Each fork of a pallet stacker hangs from a carriage bar and can be shifted sideways. This piece, on the back of the fork, carries it. The datum is the carriage's front face (x = 0, rearward negative) and the bar's top edge (z = 0).

- Bar: 25 mm thick; its lip is 16 thick and stands 12 above a ledge behind it.
- Fork: 42CrMo4, 100 mm wide, its back on x = 0.
- Latch: an M12 × 1.5 body with 22 mm of thread, upright at x = -13. Its 6 mm pin drops into notches in the lip.
- A stop 10 mm from the bar's middle must halt the fork with its centre at 50 mm.
- Carriage plates stand behind, from x = -35.
- Load: 5.3 kN down and about 10 kN forward.

Make 800 a year.

The hook must sit on the lip, hold behind it and slide along it. I saw a block of S355, mill its step and bevels and weld it to the fork. 42CrMo4 hardens and cracks beside a cold weld, so the fork is first heated to 250–300 °C, welded with low-hydrogen filler and cooled slowly.

The width is 80 mm, because the stop at 10 mm must meet it with the fork at 50. The seat rests on the lip. A finger 13.5 mm thick reaches 11.5 mm down behind it, with 0.5 mm of play at the lip's back and above the ledge, so the fork slides by hand.

The back ends at x = -30, 5 mm short of the carriage plates. Above the lip the block is 22.5 mm high, which takes the latch's full thread.

The forward pull acts 17 mm below the block's middle. Across the threaded hole that gives 10,000 × 17 / 5,740 = 30 MPa of bending and 7 of tension; the finger's root sees about 25. The thread goes right through, so the latch's pin reaches the notches.

A square block would have no room for its weld. A bead under the seat would foul the lip, and one on the inner side would meet the stop before the block does. A fillet along the top alone, even with an 8 mm throat, would see (10,000 × 28 + 5,300 × 8) / 853 = 380 MPa, above the yield of S355. So the front face has a 6 mm × 45° bevel along both its top and its seat edge, welded full and ground flush. The lower weld is laid with a stick electrode through the 16.5 mm slot in front of the finger, and its corner is filed clean, because the lip's edge lies there. The bevels end 1 mm from the latch's hole, where the weld would burn through, so the hole is drilled and tapped only afterwards. The two welds together see (10,000 × 17 + 5,300 × 8) / 6,060 = 35 MPa of bending and 10 of tension.

The part in build123d (millimetres):

```python
"""Upper hook."""

from build123d import *

X, Y, Z = Vector(1, 0, 0), Vector(0, 1, 0), Vector(0, 0, 1)
HUNG = (Align.CENTER, Align.CENTER, Align.MAX)
LIP_T, LIP_H = 16, 12
HOOK_W = 80
HOOK_D = 30
TOP_HOOK = 22.5
LATCH_X = -13
WELD_BEVEL = 6  # welded full and ground flush


def place(x, y, z, up=Z, along=None):
    """A piece's place: its origin, and where its z and x point."""
    return Plane((x, y, z), along or (X if abs(Vector(up).X) < 0.9 else Y), up).location


def block(x, y, z, mode=Mode.ADD):
    """A box from three (low, high) pairs."""
    with Locations((min(x), min(y), min(z))):
        Box(abs(x[1] - x[0]), abs(y[1] - y[0]), abs(z[1] - z[0]), align=Align.MIN, mode=mode)


def holes(d, depth, up, *spots):
    """Plain holes that go in at the spots of a face that looks up."""
    with Locations(*[place(*spot, up) for spot in spots]):
        Cylinder(d / 2, depth, align=HUNG, mode=Mode.SUBTRACT)


def hook(depth, height):
    """It lies on the lip at z = 0, and its finger reaches down behind it."""
    block((-depth, 0), (-HOOK_W / 2, HOOK_W / 2), (0.5 - LIP_H, height))
    block((-LIP_T - 0.5, 0), (-HOOK_W / 2, HOOK_W / 2), (-LIP_H, 0), Mode.SUBTRACT)


with BuildPart() as part:
    hook(HOOK_D, TOP_HOOK)
    chamfer(part.faces().sort_by(Axis.X)[-1].edges().filter_by(Axis.Y), WELD_BEVEL)  # top and seat edges of the front face
    holes(12, TOP_HOOK + LIP_H, Z, (LATCH_X, 0, TOP_HOOK))  # latch, M12 x 1.5; drilled and tapped after welding

result = part.part
```
